While a wafer bonder is pumped out, three thin tongues keep its two wafers about 0.05 mm apart at the edge, and each is then drawn out 4.5 mm, in vacuum and at up to 550 °C, and must end at least 1 mm clear. A tongue is clamped by an M2 screw under an arm 6.2 mm wide whose round end lies 3.1 mm beyond the screw; from that screw the wafers' edge is 13.5 mm away (13.7 mm at their flat), and the lower wafer's top lies 4.025 mm above the arm's underside. The upper wafer rests on the tongues, and 75 of them are needed a year.

The gap sets the thickness, so I start from 0.05 mm shim strip. Spring-hard 301 comes in that gauge and resists creasing when a wafer is pushed over it; at 550 °C it softens in time, so I treat the blade as a wearing part. A laser cuts the outline, and two opposite bends of 0.5 mm radius make a joggle.

From the screw, the strip runs flat under the arm to 3.6 mm, just past the arm's end. It climbs about 4.1 mm by 9 mm, then lies level on the lower wafer as far as 16.5 mm. That puts 3 mm between the wafers (2.8 mm at the flat), and a 4.5 mm pull leaves at least 1.5 mm clear.

The clamped part is 5 mm wide, to stay square under the screw. Toward the wafers it tapers to a round tip of 2 mm, so that little of the bond area is touched and no corner can scratch. The screw hole is 2.4 mm.

The model, in CadQuery:

```python
"""Flag blade. Slopes up from under the arm and tapers to a round tip, which goes between the wafers."""

import math

import cadquery as cq

CLEAR = {2: 2.4, 2.5: 2.9, 3: 3.4, 4: 4.5, 5: 5.5, 6: 6.6, 8: 9}
CHUCK_T = 10
WAFER_T = 0.525
FLAG_ARM_H = 6.5
FLAG_T, FLAG_W, FLAG_TIP_W, FLAG_BEND, BLADE_STATIONS = 0.05, 5, 2, 0.5, (2.5, -3.6, -9, -16.5)  # heel, foot, knee and tip, from the blade's screw


def bent_strip(points, thickness, width, radius):
    """A strip of that width along y, whose middle line runs through points in x and z."""
    (heel, low), (foot, _), (knee, high), (tip, _) = points
    slope = math.atan2(high - low, foot - knee)
    middle = radius + thickness / 2
    setback = middle * math.tan(slope / 2)

    def at_foot(r, angle):
        return (foot + setback - r * math.sin(angle), low + middle - r * math.cos(angle))

    def at_knee(r, angle):
        return (knee - setback + r * math.sin(angle), high - middle + r * math.cos(angle))

    inner, outer = radius, radius + thickness
    return (
        cq.Workplane("XZ")
        # underside, from heel to tip
        .moveTo(heel, low - thickness / 2)
        .lineTo(*at_foot(outer, 0))
        .threePointArc(at_foot(outer, slope / 2), at_foot(outer, slope))
        .lineTo(*at_knee(inner, slope))
        .threePointArc(at_knee(inner, slope / 2), at_knee(inner, 0))
        .lineTo(tip, high - thickness / 2)
        # top, back to the heel
        .lineTo(tip, high + thickness / 2)
        .lineTo(*at_knee(outer, 0))
        .threePointArc(at_knee(outer, slope / 2), at_knee(outer, slope))
        .lineTo(*at_foot(inner, slope))
        .threePointArc(at_foot(inner, slope / 2), at_foot(inner, 0))
        .lineTo(heel, low + thickness / 2)
        .close()
        .extrude(width / 2, both=True)
    )


def flag_blade_line():
    """z = 0 is the arm's underside; the tip lies on the lower wafer."""
    low, high = -FLAG_T / 2, CHUCK_T + WAFER_T + FLAG_T / 2 - FLAG_ARM_H
    heel, foot, knee, tip = BLADE_STATIONS
    # the ends run 1 mm over, and the plan trims them
    return [(heel + 1, low), (foot, low), (knee, high), (tip - 1, high)]


heel, foot, knee, tip = BLADE_STATIONS
nose = tip + FLAG_TIP_W / 2  # where the round tip begins

plan = (
    cq.Workplane("XY", origin=(0, 0, -1))
    .moveTo(heel, FLAG_W / 2)
    .lineTo(foot, FLAG_W / 2)
    .lineTo(nose, FLAG_TIP_W / 2)
    .threePointArc((tip, 0), (nose, -FLAG_TIP_W / 2))
    .lineTo(foot, -FLAG_W / 2)
    .lineTo(heel, -FLAG_W / 2)
    .close()
    .moveTo(0, 0)
    .circle(CLEAR[2] / 2)
    .extrude(CHUCK_T)
)

result = bent_strip(flag_blade_line(), FLAG_T, FLAG_W + 1, FLAG_BEND).intersect(plan)
```
